This shaft takes the drive out of one side of a carrier's gearbox, and a second one faces it across the middle plane, from which all distances run. Its gear has a 32.2 mm hexagon bore and lies from 24 to 44 mm; two bearings of 30 mm bore lie at 44 to 60 and 84 to 100 mm, a 30 mm lip seal follows to 107 mm, and the case ends at 110 mm. Inboard, a loose sleeve of 20.5 mm bore lies between the two gears and needs centring; outboard, an 18 mm hexagon bar starts at 98 mm, must be free to lean 1.3 degrees, and is kept in by a 5 mm cross pin at 117 mm. With the other side released it carries up to 445 N m, in oil inside and dirt outside; 600 a year.

Everything that the shaft carries slides on from its ends, so it steps down both ways from a hexagon in the middle. It is turned from 42CrMo4, hardened, and ground to 30 mm for the bearings and seal.

The hexagon, 32 mm across flats from 24 to 44 mm, drives the gear without a key. Its flats are milled true to the journal because they centre the gear. Its end is also the inner bearing's shoulder. A 20 mm spigot inboard carries the loose sleeve.

The outer end runs to 124 mm and has a hexagon socket 27 mm deep and 18.6 mm across. The 0.6 mm of play over that depth gives the bar its 1.3 degrees. A 5 mm cross hole holds the pin.

The socket is the weakest place. Taken as a tube of 30 and 21.5 mm, it sees 445,000 / 3,900 = 114 MPa in shear, moderate for this steel.

The part in OpenSCAD (millimetres):

```openscad
// Output shaft. Its flats are milled true to the journals: they centre the final wheel.

$fn = 96;
eps = 0.01;

DRIVE_D = 30;
HEX = 18;
FINAL_HEX = 32;
WOBBLE = 0.6;
FINAL_V = 24;
FINAL_W = 18;
FINAL_HUB = 2;
INNER_V = FINAL_V + FINAL_W + FINAL_HUB;  // each output shaft's second bearing
STUB_END = 124;
SOCKET_DEPTH = 27;
STUB_PIN_V = 117;

module hexagon(flats) {
    circle(r = flats / sqrt(3), $fn = 6);
}

// A hole down from the origin, with the drill's point.
module drilled(d, depth) {
    rotate([180, 0, 0])
        rotate_extrude()
            polygon([
                [0, -eps],
                [d / 2, -eps],
                [d / 2, depth],
                [0, depth + d / 2 / tan(59)]
            ]);
}

module cross_hole(d, length = 400) {
    rotate([-90, 0, 0])
        cylinder(d = d, h = length);
}

module output_shaft_blank() {
    r = DRIVE_D / 2;
    body = FINAL_HEX / sqrt(3) + 0.01;
    difference() {
        rotate_extrude()
            polygon([
                [0, 0.5],
                [9.5, 0.5],
                [10, 1],
                [10, FINAL_V],
                [body, FINAL_V],
                [body, INNER_V],
                [r, INNER_V],
                [r, STUB_END - 2],
                [r - 0.7, STUB_END],
                [0, STUB_END]
            ]);
        translate([0, 0, STUB_END])
            drilled(HEX + 0.5, SOCKET_DEPTH + 5);
    }
}

module shaft() {
    difference() {
        intersection() {
            output_shaft_blank();
            linear_extrude(200)
                hexagon(FINAL_HEX);
        }
        translate([0, 0, STUB_END - SOCKET_DEPTH])
            linear_extrude(SOCKET_DEPTH + eps)
                hexagon(HEX + WOBBLE);
        translate([0, -20, STUB_PIN_V])
            cross_hole(5);
    }
}

shaft();
```
